Four times in each machine, 1,200 times a year, a track's tensioning screw needs something solid to push against.

The screw is an M12 with an 18 mm hexagon head, and lies lengthwise inside the track beam of a tracked mower. The beam is a steel channel, open below: 124 mm wide inside, with its inner top face 63 mm above the screw's axis and an inside bend radius of 5 mm at both top corners. The face that the head bears on must stand 146 mm from the idler's axle, square to the screw.

At peak drive torque the track pulls with 3.5 kN in each of its two strands round the idler, so reckon with 7 kN along the screw. Mud and water get in from below. The part stays in the beam for life.

The screw head pushes 7 kN at the middle of a channel 124 mm wide. A plain cross plate, welded to the beam's walls and top, takes that straight into the beam. It is laser-cut from 8 mm S235 and coated with the beam; it needs no fold and no hole.

The plate fills the full 124 mm, so it squares itself in the channel. It is 86 mm high: from the beam's top down to 23 mm below the screw's axis, which leaves over 12 mm of plate under the head's corners. Welding is done through the open underside.

The screw pushes only 23 mm above the free lower edge, so count just the 46 mm of height centred on it. Taken as a strip held at both walls, and ignoring the weld at the top, this sees 7,000 × 124 / 8 = 108,500 N mm. Its section modulus is 46 × 8² / 6 = 491 mm³, so the stress is 221 MPa, just under the yield strength of 235 MPa. The two upper corners are cut off by 7 mm to clear the beam's bends.

The part in CadQuery (millimetres):

```python
"""Abutment. x runs across the beam and y up from the ground, with the screw's axis at y = 108; the screw's head bears on the face at z = 8."""

import cadquery as cq

BEAM_W = 134
BEAM_T = 5
BEAM_TOP = 176
BEAM_IN = BEAM_W - 2 * BEAM_T
ABUTMENT_T = 8
ABUTMENT_LOW = 85


def both_ways(half):
    """A symmetric outline from its +x half."""
    return [*half, *[(-x, y) for x, y in reversed(half)]]


top = BEAM_TOP - BEAM_T
abutment = (
    cq.Workplane("XY")
    .polyline(both_ways([(BEAM_IN / 2, ABUTMENT_LOW), (BEAM_IN / 2, top - 7), (BEAM_IN / 2 - 7, top)]))
    .close()
    .extrude(ABUTMENT_T)
)

result = abutment
```
